- Inner half of a clamp that shorts up to five turns of an RF coil, set by hand for each installation.
- Coil: silvered copper tube of 5 mm diameter, 8.5 mm pitch, 29.5 mm inside radius.
- A flat bar lies across the outside of the turns. M3 screws pass through it and between the turns into this part.
- The screws' places are a whole number of pitches apart, and any two may be used.
- The nuts cannot be reached with a spanner inside the coil.
- Current: about 7 A rms at 13.56 MHz.
- Warm, dry air; 300 a year.

With no room for a spanner, the jaw is its own nut: a flat brass strip, tapped M3. At 3.04 mm thick it holds six threads.

Shorting five turns means touching six neighbouring tubes, which span 5 × 8.5 = 42.5 mm between centres. A length of 48.5 mm covers them with 3 mm beyond the outer centres. Five holes at 8.5 mm pitch fall in the gaps between turns, where a 3 mm screw has 3.5 mm.

The strip is 10 mm wide and flat, so inside a 29.5 mm radius it bears on its two long edges, with 0.43 mm free in the middle. Each tube therefore gets two definite contacts and the jaw does not rock. The outline is laser cut with 1.5 mm corners, then tumbled and silver plated for the contact.

CAD program (CadQuery, mm):

```python
"""Shorting jaw."""

import cadquery as cq

COIL_PITCH = 8.5
LINK_W, LINK_T, LINK_TURNS, LINK_END = 10, 3.04, 5, 3  # shorting link
LINK_HOLES = [((i - (LINK_TURNS - 1) / 2) * COIL_PITCH, 0) for i in range(LINK_TURNS)]
hole = 3

bar = (
    cq.Workplane("XY")
    .rect(LINK_TURNS * COIL_PITCH + 2 * LINK_END, LINK_W)
    .extrude(LINK_T)
    .edges("|Z")
    .fillet(1.5)
    .faces(">Z")
    .workplane(origin=(0, 0, LINK_T))
    .pushPoints(LINK_HOLES)
    .hole(hole)
)

result = bar
```
